An air valve sits in a shallow tray on top of a robot's elbow. It needs a lid against falling scale and knocks, which must lift straight off while tubes and supply cord stay connected.

Heights are from the tray's underside:

- The tray is 107 by 84 mm outside. The valve's top is at 41.5 mm, and it warms to 70 °C.
- Both short walls of the tray hold M4 nuts, 26 mm either side of the middle, at 13 mm.
- One long wall is 38 mm high and 96 mm wide. Four 6 mm tubes and a cord gland pass through it at 19 mm, within 40 mm of the middle; the gland reaches up to 28 mm.
- A second cord leaves through the short side nearer to the first gland, by an M12 gland at 23 mm. The tray's wall is notched there for the gland's nut.
- The long side away from the tubes takes two M3 screws, one 15 mm from the middle at 56 mm, the other 46 mm from it at 37 mm. Both lie toward the short side without a gland.
- The arm accelerates hard, so keep it light.
- 400 a year.

A light lid that fits over a tray is a folding job. I cut it by laser from 1.52 mm aluminium 5052-H32, which bends well at a 2 mm inside radius, then fold, tumble and powder coat it.

It is 110.6 by 88 mm outside, so its walls lie close to the tray's. Across, that leaves 1 mm of play before coating. Lengthwise it leaves 0.6 mm. Coats of some 0.08 mm on four faces take half of that, and 0.3 mm is left for it to slide. At 110 mm long, lid and tray would both measure 106.96 mm there, and the coats would make the lid 0.3 mm tight. At 66 mm high it leaves 23 mm free above the valve. The top is one closed sheet, and the seams lie at the upright corners, with 0.8 mm gaps. Where each seam meets the top, though, the bend reliefs leave a hole about 4 mm wide, and scale can fall in. I therefore have all four holes filled with silicone sealant after coating, which easily stands the valve's 70 °C.

The long side over the tubes has a notch 88 mm wide and 32 mm high, open at the bottom. The lid therefore lifts off without touching a tube or the gland. The tray's own wall stands 6 mm higher than the notch and closes it from inside.

Each short side has two 4.5 mm holes for M4 screws into the tray's nuts. One also has a 12.2 mm hole for the second cord's gland, so that cord needs enough slack to come up with the lid. The other long side takes two small press-in nuts.

The part in FreeCAD (millimetres):

```python
"""Valve box, drawn upside down: z = 0 is the outside of its top, and its open edge, at z = 66, is level with the tray's underside. The sizes named Z are heights from that underside."""

import FreeCAD as App
import Part
from FreeCAD import Vector

CLEAR = {3: 3.4, 4: 4.5, 5: 5.5, 6: 6.6, 8: 9, 10: 11, 14: 15.5, 16: 18}
CLINCH = {3: (4.2, 6.3, 1.5), 4: (5.4, 7.9, 2)}  # self-clinching nuts: shank, body, height

CORNER_GAP = 0.8  # the bend reliefs at the top of these gaps are filled with silicone sealant after coating

LID = (110.6, 88, 66)  # inside, 0.6 longer than the tray: half for the coats, half to slide
LID_SHEET = 1.52
LID_RADIUS = 2
LID_SCREW_Z = 13
LID_SCREWS = [(-26, LID_SCREW_Z), (26, LID_SCREW_Z)]
LID_TRIM = [(15, 56), (46, 37)]  # the two M3 nuts in the long side without the notch: x from the middle, and height from the tray's underside
ENTRY_NOTCH = (44, 32)
GLAND_HOLE = 12.2
REAR_CORD_Z = 23

a, b, high = LID[0] / 2, LID[1] / 2, LID[2]
out = LID_RADIUS + LID_SHEET


def flap(turn, reach, neck, half):
    """A wall and its bend, drawn on the +x side and turned about z."""
    points = [(-neck, out), (neck, out), (neck, out + 1), (half, out + 1), (half, high), (-half, high), (-half, out + 1), (-neck, out + 1)]
    points = [Vector(reach, s, z) for s, z in points]
    wall = Part.Face(Part.makePolygon(points + points[:1])).extrude(Vector(-LID_SHEET, 0, 0))

    root = [
        Vector(reach - LID_SHEET, -neck, out),
        Vector(reach, -neck, out),
        Vector(reach, neck, out),
        Vector(reach - LID_SHEET, neck, out),
    ]
    root = Part.Face(Part.makePolygon(root + root[:1]))
    bend = root.revolve(Vector(reach - out, 0, out), Vector(0, 1, 0), 90)

    return wall.fuse(bend).rotated(Vector(0, 0, 0), Vector(0, 0, 1), turn)


base = Part.makeBox(2 * (a - out), 2 * (b - out), LID_SHEET, Vector(out - a, out - b, 0))
ends = [flap(turn, a, b - out - 2, b - LID_SHEET - CORNER_GAP) for turn in (0, 180)]
sides = [flap(turn, b, a - out - 2, a) for turn in (90, 270)]
lid = base.multiFuse(ends + sides)

# Screw holes through both ends, and the cord gland in the rear one
depth = LID_SHEET + 2
holes = [Part.makeCylinder(CLEAR[4] / 2, 2 * a + 2, Vector(-a - 1, y, high - z), Vector(1, 0, 0)) for y, z in LID_SCREWS]
holes.append(Part.makeCylinder(GLAND_HOLE / 2, depth, Vector(-a - 1, 0, high - REAR_CORD_Z), Vector(1, 0, 0)))

# Nuts in one long side
holes += [Part.makeCylinder(CLINCH[3][0] / 2, depth, Vector(x, b + 1, high - z), Vector(0, -1, 0)) for x, z in LID_TRIM]

# Entry notch in the other, open at the edge of the box
notch = Part.makeBox(2 * ENTRY_NOTCH[0], depth, 2 * ENTRY_NOTCH[1], Vector(-ENTRY_NOTCH[0], -b - 1, high - ENTRY_NOTCH[1]))
notch = notch.makeFillet(3, [e for e in notch.Edges if abs(e.Length - depth) < 1e-6])

result = lid.cut(holes + [notch]).removeSplitter()
Part.show(result)
```
